- Pulls a guide tube up tight in an instrument's case, and carries the cap that closes the tube.
- Datum: the seat on top of the case, heights upward.
- Case: round seat 13.6 mm across, sunk 0.4 mm, with a 9.1 mm hole for the tube.
- Tube: M9 x 0.5 outside thread, ending at 4.4 mm.
- Inside the joint: a flange 8.4 mm across sits on the tube's end, from 4.4 to 5.4 mm, and a rim 5.5 mm across lies on the flange, from 5.4 to 6.4 mm.
- Cap: M11 x 0.5 outside thread 3.2 mm long, starting at its foot, which stops at 6.4 mm. Its 13 mm head starts at 10.6 mm and must not touch this part.
- Load: up to 100 N pressed on the cap. Visible and handled; weight counts.
- Quantity: 1,200 a year.

This is a nut at one end and a socket at the other. Aluminium 6061 keeps it light; it is turned and tapped from both sides on one axis.

The outside is 13 mm, in line with the cap and free in the sunk seat. A length of 10.4 mm leaves 0.2 mm under the cap's head. The cap therefore presses on the stack over the tube, not on this sleeve. That pressure also tightens the tube's thread and keeps the sleeve from working loose.

The M9 x 0.5 thread holds the tube over 4.4 mm. From the top, M11 x 0.5 is tapped 4.8 mm deep, past the cap's foot, and the core hole goes 0.8 mm deeper for the tap. The wall outside the larger thread is 1 mm, enough for a joint tightened by hand. Small chamfers break both outer edges.

The model, in FreeCAD:

```python
"""Head sleeve. The nut of the guide tube: it pulls the tube up tight in the case.

The part stands on z = 0, its seat on the case; the height constants count from the tip of the instrument's nose.
"""

import FreeCAD as App
import Part
from FreeCAD import Vector

BREAK = 0.3  # usual edge break
FINE = 0.5
TAP_ROOM = 0.8  # drilled hole under a fine tap
TOP = 69
HEAD_SEAT_Z = TOP - 0.4
TUBE_D = 9
TUBE_TOP = 73
HEAD_D = 13
SLEEVE_TOP = 79
CAP_THREAD = 11
RIM_T = 1
CAP_Z = TUBE_TOP + 2 * RIM_T


def rims(piece, *circles):
    """The round edges at (diameter, z)."""
    edges = [e for e in piece.Edges if isinstance(e.Curve, Part.Circle)]
    return [e for e in edges for d, z in circles if abs(2 * e.Curve.Radius - d) + abs(e.Curve.Center.z - z) < 0.001]


length, tapped = SLEEVE_TOP - HEAD_SEAT_Z, SLEEVE_TOP - CAP_Z + TAP_ROOM
sleeve = Part.makeCylinder(HEAD_D / 2, length)
for radius, depth in (
    (CAP_THREAD / 2, tapped),
    ((CAP_THREAD - FINE) / 2, tapped + TAP_ROOM),
    (TUBE_D / 2, length + 1),
):
    sleeve = sleeve.cut(Part.makeCylinder(radius, depth + 1, Vector(0, 0, length - depth)))
sleeve = sleeve.removeSplitter()
sleeve = sleeve.makeChamfer(BREAK / 2, rims(sleeve, (HEAD_D, 0), (HEAD_D, length)))

result = sleeve
Part.show(result)
```
